No dust may enter a wafer box while cabin pressure falls and rises again in air freight. This part closes the joint between the box's door and its frame. Sizes are centred on the door.

- Door: a groove 2.4 mm wide and 3 mm deep in its inner face, on a 350 x 292 mm centre line with 13.5 mm corners.
- Frame: a flat shoulder, at least from 345 x 290 to 364 x 306 mm, parallel to the door's inner face and 2 mm from it when latched.
- Play and bowing may open that gap by an estimated 0.9 mm, and the joint must still close.
- The whole loop may push back with at most 100 N, because the port's keys that latch the door are weak.
- It is replaced between uses, without adhesive, and must give off little vapour beside bare wafers.
- Transit at -20 to 60 °C; washing in deionised water at 60 °C.
- Yearly need: 100,000.

A joint that follows a gap of 2 to 2.9 mm with under 100 N round 1.26 m calls for something that bends, not something that is crushed. So the seal is a thin lip, 1.0 mm thick at the root and 0.8 at the tip.

The lip stands 3.6 mm proud and bends back 1.6 mm; with the gap 0.9 wider, 0.7 mm of bend remains. For rubber of 5 MPa the push is about 5 x 0.9³ / (4 x 6³) x 1.6 = 0.007 N/mm, some 9 N in all.

The lip leans outward and first touches the shoulder on a 360 x 302 mm loop. When the outside pressure is the higher and could carry dust in, it presses the lip onto the shoulder.

The foot has barbs 2.9 mm wide, squeezed 0.25 mm at each side of the groove, so it holds without adhesive and pulls out for replacement.

It is compression moulded in FKM, with the parting line on the lip's back, off the sealing side. The grade must be tested for flexibility at -20 °C.

The part in CadQuery (millimetres):

```python
"""Gasket."""

import cadquery as cq

DOOR = (365, 307, 21)
GASKET_IN, GASKET_FOOT, GASKET_LIP, GASKET_BARB = 7.5, (2.4, 3), (5, 3.6), 0.25

(width, depth), (reach, drop) = GASKET_FOOT, GASKET_LIP
foot = [(width / 2, 0), (0.8, 0.5), (0.8, 1.3), (width / 2 + GASKET_BARB, 1.6), (0.6, depth)]
x, y, r = DOOR[0] / 2 - GASKET_IN, DOOR[1] / 2 - GASKET_IN, DOOR[2] - GASKET_IN
path = (
    cq.Workplane("XY")
    .moveTo(x, r - y)
    .lineTo(x, y - r)
    .tangentArcPoint((x - r, y), relative=False)
    .lineTo(r - x, y)
    .tangentArcPoint((-x, y - r), relative=False)
    .lineTo(-x, r - y)
    .tangentArcPoint((r - x, -y), relative=False)
    .lineTo(x - r, -y)
    .tangentArcPoint((x, r - y), relative=False)
    .close()
)

# drawn free: the frame's shoulder bends the lip back by 1.6, a quarter of the section's height
gasket = (
    cq.Workplane("XZ", origin=(x, r - y, 0))
    .polyline(
        [*foot, *[(-px, pz) for px, pz in reversed(foot)], (reach - 0.6, -drop), (reach, -drop), (reach, 0.6 - drop),
         (0.7, 0)]
    )
    .close()
    .sweep(path)
)

result = gasket
```
